This anchor carries a 14 kg pole-mounted fuse cutout from its crossarm bracket. One end is cemented into a socket in the side of the insulator. Measured from the insulator's axis, the socket's floor lies 10 mm beyond the axis and the cement is level at 45 mm. The socket is 27 mm along the insulator and 34 mm across, widening to 38 mm across at the floor. The other end lies on the bracket, whose face is tilted 20° from square to the insulator. Its M12 or half-inch bolt crosses that face 113 mm out from the axis and 17 mm along it. When the fuse drops open, a knock of up to 145 N m bends the anchor in the plane of the tilt. It must neither turn nor pull out, and it stands in the weather for decades. We need 20,000 a year.

The knock decides the section and the cement decides the buried end. Drop forging in S355 gives a round shank, wings and a cranked blade in one piece, with 7° draft. Galvanising follows drilling.

The shank is 21 mm across, which leaves 3 mm of cement on each side along the insulator. A waist of about 16 mm lets the cement grip it against pulling out. Two wings, 28 mm across in all and 8 mm thick, stop it turning in the oblong socket. They end 5 mm below the cement's surface, so they are locked in as well.

The blade is 11 mm thick and bends 20° at 66 mm from the axis. Just past the bend it is about 32 mm wide: 145 N m / (32 × 11² / 6 mm³) is about 225 MPa, against a yield of 355 MPa. It widens to about 39 mm near the tip. The 13.5 mm hole takes either bolt, with about 13 mm of steel left beyond it on the bracket's side and 8 mm on the other.

CAD program (FreeCAD, mm):

```python
"""Centre insert."""

import FreeCAD as App
import Part
from FreeCAD import Vector
from math import cos, radians, sin, tan


def turned(point, angle, about=(0, 0)):
    """An (x, z) point given from `about`, after turning by `angle` degrees from z towards x."""
    c, s = cos(radians(angle)), sin(radians(angle))
    return about[0] + point[0] * c + point[1] * s, about[1] - point[0] * s + point[1] * c


DRAFT = 7
SHANK_START = -6
SHANK_WAIST = 14
WINGS_W, WINGS_L, WINGS_T = 28, 42, 8  # keep the centre insert from turning in its cement
SHANK_D, BLADE_W, BLADE_ROOT, BLADE_KNEE, BLADE_L, TILT = 22, 40, 50, 66, 70, 20
MOUNT_HOLE = 13.5  # NEMA type B crossarm bracket, M12 or 1/2 in bolt
MOUNT = turned((0, BLADE_L - 20), TILT, (0, BLADE_KNEE))
BLADE_TIP = turned((0, BLADE_L), TILT, (0, BLADE_KNEE))

XZ = App.Rotation(Vector(1, 0, 0), 90)
YZ = App.Rotation(Vector(1, 1, 1), 120)


def rounded(corners, origin, plane, inset=0):
    """A wire from (x, y, radius) corners, drawn on a plane; an inset needs convex, rounded corners."""
    place = App.Placement(origin, plane)
    points = [place.multVec(Vector(x, y, 0)) for x, y, _ in corners]
    bends = []
    for i, (_, _, radius) in enumerate(corners):
        p = points[i]
        if not radius:
            bends.append([p])
            continue
        before = (points[i - 1] - p).normalize()
        after = (points[(i + 1) % len(points)] - p).normalize()
        inward = (before + after).normalize()
        half_angle = before.getAngle(after) / 2
        centre = p + inward * (radius / sin(half_angle))
        reach = radius / tan(half_angle)
        bend = [p + before * reach, centre - inward * radius, p + after * reach]
        bends.append([centre + (q - centre) * (1 - inset / radius) for q in bend])
    edges = []
    for i, bend in enumerate(bends):
        if len(bend) == 3:
            edges.append(Part.Arc(*bend).toShape())
        edges.append(Part.LineSegment(bend[-1], bends[(i + 1) % len(bends)][0]).toShape())
    return Part.Wire(edges)


def drafted(corners, x, amount):
    """A solid from (y, z, radius) corners at x, narrowing by the draft along x."""
    inset = abs(amount) * tan(radians(DRAFT))
    return Part.makeLoft([rounded(corners, Vector(x, 0, 0), YZ),
                          rounded(corners, Vector(x + amount, 0, 0), YZ, inset)], True, True)


def strip(path, thick, radius, width):
    """A strip bent towards +x along a middle line of three points."""
    start, knee, end = [Vector(x, z, 0) for x, z in path]
    u, v = (knee - start).normalize(), (end - knee).normalize()
    m, n = Vector(u.y, -u.x, 0), Vector(v.y, -v.x, 0)
    k = (m + n) * (thick / 2 / (1 + m.dot(n)))
    m, n = m * (thick / 2), n * (thick / 2)
    outline = [(start + m, 0), (knee + k, radius), (end + n, 0),
               (end - n, 0), (knee - k, radius + thick), (start - m, 0)]
    wire = rounded([(p.x, p.y, corner) for p, corner in outline], Vector(0, -width / 2, 0), XZ)
    return Part.Face(wire).extrude(Vector(0, width, 0))


drilled = True

r = SHANK_D / 2
middle = [(-r / 2, BLADE_ROOT - 5), (-r / 2, BLADE_KNEE + r / 2 * sin(radians(TILT)) / (1 + cos(radians(TILT)))),
          turned((-r / 2, 5), TILT, BLADE_TIP)]

half = [(r + 5, BLADE_ROOT - 2, 5), (BLADE_W / 2, BLADE_KNEE + 8, 20), (BLADE_W / 2, BLADE_TIP[1], 10)]
blade = drafted(half + [(-y, z, radius) for y, z, radius in reversed(half)],
                BLADE_TIP[0], -BLADE_TIP[0] - r - 1)
blade = blade.common(strip(middle, r, SHANK_D, 2 * BLADE_W))

# round shank
profile = rounded([(0, SHANK_START, 0), (r - 0.5, SHANK_START + 2, 3), (r - 0.5, SHANK_WAIST - 8, 6),
                   (r - 3.5, SHANK_WAIST, 6), (r - 0.5, SHANK_WAIST + 8, 6), (r - 0.5, BLADE_ROOT + 8, 6),
                   (0, BLADE_KNEE, 0)], Vector(0, 0, 0), XZ)
shank = Part.Face(profile).revolve(Vector(0, 0, 0), Vector(0, 0, 1), 360)

low, high = SHANK_START + 4, SHANK_START + 4 + WINGS_L
wings = drafted([(-WINGS_W / 2, low, 4), (WINGS_W / 2, low, 4),
                 (WINGS_W / 2, high, 4), (-WINGS_W / 2, high, 4)], 0, WINGS_T / 2)
wings = wings.makeFillet(1.5, [e for e in wings.Edges if e.CenterOfMass.x > WINGS_T / 2 - 0.01])
wings = wings.fuse(wings.mirror(Vector(0, 0, 0), Vector(1, 0, 0))).removeSplitter()

body = blade.fuse(shank).removeSplitter()
body = body.fuse(wings).removeSplitter()
if drilled:
    axis = Vector(cos(radians(TILT)), 0, -sin(radians(TILT)))
    mount = Vector(MOUNT[0], 0, MOUNT[1])
    body = body.cut(Part.makeCylinder(MOUNT_HOLE / 2, 2 * SHANK_D, mount - axis * SHANK_D, axis))

result = body
Part.show(result)
```
